Four drives on each gantry are slid a few millimetres to set gear backlash or belt tension, then clamped. This part stands behind the drive's edge and lets a fitter push it finely and squarely with ordinary spanners. The pushed edges are 12 to 18 mm thick, with at least 104 mm of straight length, and move up to 5 mm either way. The steel plate below is 15 to 25 mm thick and extends only 30 mm behind the edge. The tooth forces push back with up to 2.5 kN. Ten gantries a year need 40.

Two screws are needed, since one would let the drive turn as it is pushed. They are M8, 80 mm apart, which keeps both on the 104 mm of straight edge. Their axes lie 8 mm above the plate, so an 8 mm screw still bears fully on the thinnest edge, from 4 to 12 mm up.

The body is 20 mm square S235 bar, sawn 110 mm long, then drilled and tapped. Square bar needs no milling. With a 6 mm gap for the drive's 5 mm of movement, it takes 26 of the 30 mm of plate.

The threads run through all 20 mm, two and a half diameters, which suits soft steel that is adjusted again and again. Each screw carries about 1.3 kN. Two 9 mm holes, 36 mm apart between the jack screws, take M8 fixing screws down into the plate.

The model, in build123d:

```python
"""Jack block. It pushes toward +y."""

from build123d import *

CLEAR = {3: 3.4, 4: 4.5, 5: 5.5, 6: 6.6, 8: 9, 10: 11, 12: 13.5, 16: 17.5, 20: 22}


def grid(xs, ys):
    return [(x, y) for x in xs for y in ys]


def pair(half, middle=0):
    return (middle - half, middle + half)


JACK = (110, 20, 20)
JACK_Z = 8
JACK_SCREWS, JACK_FIXINGS = pair(40), grid(pair(18), (0,))


def holes(points, diameter, top=0, depth=None):
    """Holes along z in the part being built: right through, or down from the face at top."""
    if depth is None:
        with Locations(*[(x, y, top) for x, y in points]):
            Hole(diameter / 2)
    else:
        with Locations(*[(x, y, top - depth / 2) for x, y in points]):
            Cylinder(diameter / 2, depth, mode=Mode.SUBTRACT)


def side_holes(mouths, outward, diameter, depth):
    """Holes into a side face of the part being built."""
    with Locations(*[Plane(Vector(mouth) - Vector(outward) * depth / 2, z_dir=outward) for mouth in mouths]):
        Cylinder(diameter / 2, depth, mode=Mode.SUBTRACT)


def slab(length, width, z0, z1, mode=Mode.ADD, at=((0, 0),)):
    with Locations(*[(x, y, (z0 + z1) / 2) for x, y in at]):
        Box(length, width, abs(z1 - z0), mode=mode)


length, width, height = JACK
with BuildPart() as block:
    slab(length, width, 0, height)
    holes(JACK_FIXINGS, CLEAR[8])
    side_holes([(x, width / 2, JACK_Z) for x in JACK_SCREWS], (0, 1, 0), 8, width)

result = block.part
```
